Spaces the balls of a flexible bearing that is held oval, inside a reducer. Heights from the ball plane, positive toward the open front, where nothing else will hold this piece in place.

- 23 balls, 5.5 across, on a circle of 53.7 mean diameter.
- The oval makes each ball move 0.25 in and out, and run 0.125 ahead of even spacing and behind it.
- Inner race: 48.8 outside; outer race: 58.6 bore. Both are 0.25 out of round each way.
- A steel rim turns behind, at -5.1, up to 53.5 across.
- Fitted from behind over the assembled balls.
- Orbits at about 900 rpm in grease.

The balls wander but the cage stays round, so the pockets need room. They are 5.8 across, which gives 0.15 each side against 0.125 of running ahead or behind. They are also straight in the radial direction, so the balls move in and out freely.

Entry from one side means a crown: a closed ring at the back with prongs between the balls. It is 3 wide and stays about 0.7 clear of both races at their closest. The back ends at -4.3, 0.8 short of the steel rim.

Six of the 23 pockets have claws 5.3 apart that snap over the balls and hold the cage. The rest are plain, so the clawed prongs have room to give way. PA6-GF30 is stiff enough for thin prongs, and moulding makes all the pockets at once. The cores of the clawed pockets move forward with the ejectors, and the claws spring off them.

The part in CadQuery (millimetres):

```python
"""Ball cage. A crown that snaps over the balls by the claws of every fourth pocket.

+Z points to the open front, and z = 0 lies 2.2 in front of the ball plane.
"""

import cadquery as cq
from math import radians, sqrt, tan

CAM_FACE_Z = 1
INNER_RACE_D = 48.8
INNER_RACE_W = 6.4
OUTER_RACE_BORE = 58.6
BALLS = 23
BALL_D = 5.5
BALL_PCD = (INNER_RACE_D + OUTER_RACE_BORE) / 2
BALL_Z = CAM_FACE_Z - INNER_RACE_W / 2
BALL_ANGLE = 2  # of the first ball, from the X axis
CAGE_W = 3
CAGE_BACK_Z = BALL_Z - 4.3
CAGE_LIP_Z = BALL_Z + 1.3
CAGE_TIP_Z = BALL_Z + 2
CAGE_POCKET_D = BALL_D + 0.3  # on the oval each ball runs 0.125 ahead of its pocket and behind it
CAGE_MOUTH = BALL_D - 0.2  # between the claws
CAGE_FLARE = BALL_D + 0.7  # at the prongs' tips
CLAW_POCKETS = range(1, BALLS, 4)  # clear of the weld line; their prongs give way into the plain pockets
DRAFT = 1


def cage_pocket(mouth):
    """The room of one ball in the cage, along X: a round seat, a mouth of this width, and a lead-in."""
    seat_end_z = BALL_Z + sqrt((CAGE_POCKET_D / 2) ** 2 - (mouth / 2) ** 2)
    side = [(mouth / 2, seat_end_z), (mouth / 2, CAGE_LIP_Z), (CAGE_FLARE / 2, CAGE_TIP_Z), (CAGE_FLARE / 2, BALL_Z + BALL_D)]
    return (
        cq.Workplane("YZ")
        .polyline(side + [(-y, z) for y, z in side[::-1]])
        .threePointArc((0, BALL_Z - CAGE_POCKET_D / 2), side[0])
        .close()
        .extrude(CAGE_W, both=True)
    )


lean = (CAGE_TIP_Z - CAGE_BACK_Z) * tan(radians(DRAFT))
inside, outside = (BALL_PCD - CAGE_W) / 2, (BALL_PCD + CAGE_W) / 2
clawed, plain = cage_pocket(CAGE_MOUTH), cage_pocket(CAGE_POCKET_D)
cage = (
    cq.Workplane("XZ")
    .polyline([(inside, CAGE_BACK_Z), (outside, CAGE_BACK_Z), (outside - lean, CAGE_TIP_Z), (inside + lean, CAGE_TIP_Z)])
    .close()
    .revolve(360, (0, 0, 0), (0, 1, 0))
)
for k in range(BALLS):
    pocket = clawed if k in CLAW_POCKETS else plain
    cage = cage.cut(
        pocket.translate((BALL_PCD / 2, 0, 0)).rotate((0, 0, 0), (0, 0, 1), BALL_ANGLE + k * 360 / BALLS)
    )

result = cage
```
